A retaining bar swings across the front of a wafer cassette. Under the base, this arm carries the bar and locks it at both ends of a 201° swing. Origin at the pivot, y toward the bar, seen from outside, mm:

- Pivot: 7.95 shank. A 13 mm spring round it presses the arm on to the base plate; a 4.5 push frees it.
- Bar end: 16 × 6, centred at (15.5, 105), standing 1.5 out past the plate's face, with two M3 threads 8 apart along x.
- Lock: a fixed pin in the plate, 5.95 across and 4 high, at radius 14. It lies at −146° with the bar shut and 55° with it open.
- The arm should find the pin from 8° short, and not lock in between.
- With the bar shut, a fixed block reaches to x 6 between y 25 and 64.
- Torque when shut: 9.3 Nm. Dry, 550 °C.
- 100 a year.

The lock needs metal round the pivot at both pin positions, so the arm starts as a 42 mm disc with two 6 mm holes. Between them the disc rides on the pin's end, held 4 mm off the plate, and plainly isn't locked. Each hole opens to a 10.4 mm cone toward the plate, which draws the arm home from about 10° short.

From the disc a 12 mm web runs at x 14 to 15.5, not from the pivot's centre, and so passes the fixed block with about 3 mm to spare. In its own plane it sees at most 9,300 / 144 = 65 MPa; twist from the bar comes on top and is to be tested.

At the far end a ledge 1.5 mm deep takes the bar's end and squares the two, so two countersunk M3 screws are enough. It is laser-cut from 6 mm 304, then milled and drilled.

The part in CadQuery (millimetres):

```python
"""Latch arm. It runs under the base, round a groove block; between its two holes the hub rides on the index pin"""

from math import atan2, cos, degrees, hypot, radians, sin
import cadquery as cq

THREADS = {3: (0.5, 2.5, 3.4, 6.72), 4: (0.7, 3.3, 4.5, 8.96), 5: (0.8, 4.2, 5.5, 11.2)}
PLATE_X, PLATE_Y, PLATE_END, PLATE_SIDE = 160, 158, 82, 52
SHUT = degrees(atan2(PLATE_X - PLATE_END, PLATE_Y - PLATE_SIDE))
SWING = 201
BAR_Y = 105
LUG_X = 15.5
BAR_T = 6
LUG_SCREW = 4
ARM_T, ARM_W, ARM_BLEND, ARM_ROOT, HUB_R, EYE_R, KEY_DEPTH = 6, 12, 4, 14, 21, 9, 1.5
INDEX_R = 14
INDEX_ANGLE = -110
INDEX_D = 6
INDEX_CONE = 10.4
PIVOT_D = 8

INDEX_STATIONS = [radians(INDEX_ANGLE - SHUT + turn) for turn in (0, SWING)]


def arm_blank(hub, root, height):
    """From a hub on the pivot to the pad for the bar's lug."""
    dx, dy = LUG_X - root, BAR_Y
    bar = (
        cq.Workplane("XY")
        .pushPoints([((root + LUG_X) / 2, BAR_Y / 2)])
        .slot2D(hypot(dx, dy) + ARM_W, ARM_W, degrees(atan2(dy, dx)))
        .extrude(height)
    )
    eye = cq.Workplane("XY").pushPoints([(LUG_X, BAR_Y)]).circle(EYE_R).extrude(height)
    return (
        cq.Workplane("XY")
        .circle(hub)
        .extrude(height)
        .union(bar)
        .union(eye)
        .edges("|Z")
        .filter(lambda e: 1 < e.Center().y < BAR_Y - 1)
        .fillet(ARM_BLEND)
    )


def make_arm(hub, root, out):
    """z = 0 faces the end plate, and out is the way from it. The lug lies against a ledge, which squares arm and bar"""
    ledge = cq.Workplane("XY", origin=(LUG_X, BAR_Y - BAR_T / 2, 0)).box(
        4 * ARM_W, ARM_W, 2 * KEY_DEPTH, centered=(True, False, True)
    )
    pivot = cq.Plane(origin=(0, 0, out * ARM_T), xDir=(1, 0, 0), normal=(0, 0, out))
    lug = cq.Plane(origin=(LUG_X, BAR_Y, out * ARM_T), xDir=(1, 0, 0), normal=(0, 0, out))
    _, _, clear, head = THREADS[3]
    return (
        arm_blank(hub, root, out * ARM_T)
        .cut(ledge)
        .copyWorkplane(cq.Workplane(pivot))
        .pushPoints([(0, 0)])
        .hole(PIVOT_D)
        .copyWorkplane(cq.Workplane(lug))
        .pushPoints([(LUG_SCREW, 0), (-LUG_SCREW, 0)])
        .cskHole(clear, head, 90)
    )


# The index holes open towards the end plate; y is reversed on this downward plane
under = cq.Plane(origin=(0, 0, 0), xDir=(1, 0, 0), normal=(0, 0, -1))
result = (
    make_arm(HUB_R, ARM_ROOT, 1)
    .copyWorkplane(cq.Workplane(under))
    .pushPoints([(INDEX_R * cos(a), -INDEX_R * sin(a)) for a in INDEX_STATIONS])
    .cskHole(INDEX_D, INDEX_CONE, 90)
)
```
